This seal lies under a service lid on an outdoor robot's cover. Rain and melt water run over the lid, which comes off for every fuse check, so the seal must survive repeated opening.

Datum is the common centre of lid and opening. The lid is flat, 288 × 229 with 6 mm corners. The opening below it is 256 × 192, also with 6 mm corners. Ten spacers, 8 mm across, hold the two faces 2 mm apart. They sit at (±136, ±105.5), (±45, ±105.5) and (±136, 0). The lid is 2 mm sheet and must not bow between its screws. We build 100 a year.

A thin lid can't press hard rubber evenly between screws 90 to 106 mm apart, so the seal has to be soft. Closed-cell foam closes under little force and soaks up no water.

The free thickness is 3 mm. The spacers stop the lid at 2, which presses the foam by a third however hard the screws are driven.

The ring fills the whole land between opening and lid edge: 16 mm wide at the sides, 18.5 at front and rear. The ten 8 mm holes still leave at least 4 mm of foam on either side, so every screw hole is ringed with foam. It is laser-cut from sheet, which needs no die for 100 pieces.

The part in CadQuery (millimetres):

```python
"""Trough gasket. Closed-cell foam; spacers in its holes let the trough's lid press it by a third, and melt water runs off down the cover's sloping sides.

Drawn where it lies on the robot: the common centre of lid and opening is at x = 0, y = 31.5, the cover's face at z = 405 and the lid's underside at z = 407.
The foam has its free thickness, so it reaches 1 below the cover's face."""

import math
import cadquery as cq

HATCH_FOAM = 3
HATCH_GAP = 2
TROUGH_Z = 405
TROUGH_OPENING, TROUGH_OPENING_Y, TROUGH_LID, TROUGH_SCREW_PITCH, TROUGH_SCREWS_X = (256, 192), 31.5, (288, 229), (272, 211), 45


def polar(r, angle):
    return r * math.cos(math.radians(angle)), r * math.sin(math.radians(angle))


def ring(count, r, start=0):
    return [polar(r, start + 360 * k / count) for k in range(count)]


def corners(dx, dy=None, at=(0, 0)):
    return [(at[0] + i * dx / 2, at[1] + j * (dy or dx) / 2) for i in (-1, 1) for j in (-1, 1)]


TROUGH_SCREWS = [(x, TROUGH_OPENING_Y + y) for x, y in corners(*TROUGH_SCREW_PITCH) + corners(2 * TROUGH_SCREWS_X, TROUGH_SCREW_PITCH[1]) + ring(2, TROUGH_SCREW_PITCH[0] / 2)]


def rounded_plate(size):
    return (
        cq.Workplane("XY", origin=(0, TROUGH_OPENING_Y, TROUGH_Z + HATCH_GAP))
        .rect(*size)
        .extrude(-HATCH_FOAM)
        .edges("|Z")
        .fillet(6)
    )


screw_holes = (
    cq.Workplane("XY", origin=(0, 0, TROUGH_Z + HATCH_GAP))
    .pushPoints(TROUGH_SCREWS)
    .circle(4)
    .extrude(-HATCH_FOAM)
)

gasket = rounded_plate(TROUGH_LID).cut(rounded_plate(TROUGH_OPENING)).cut(screw_holes)

result = gasket
```
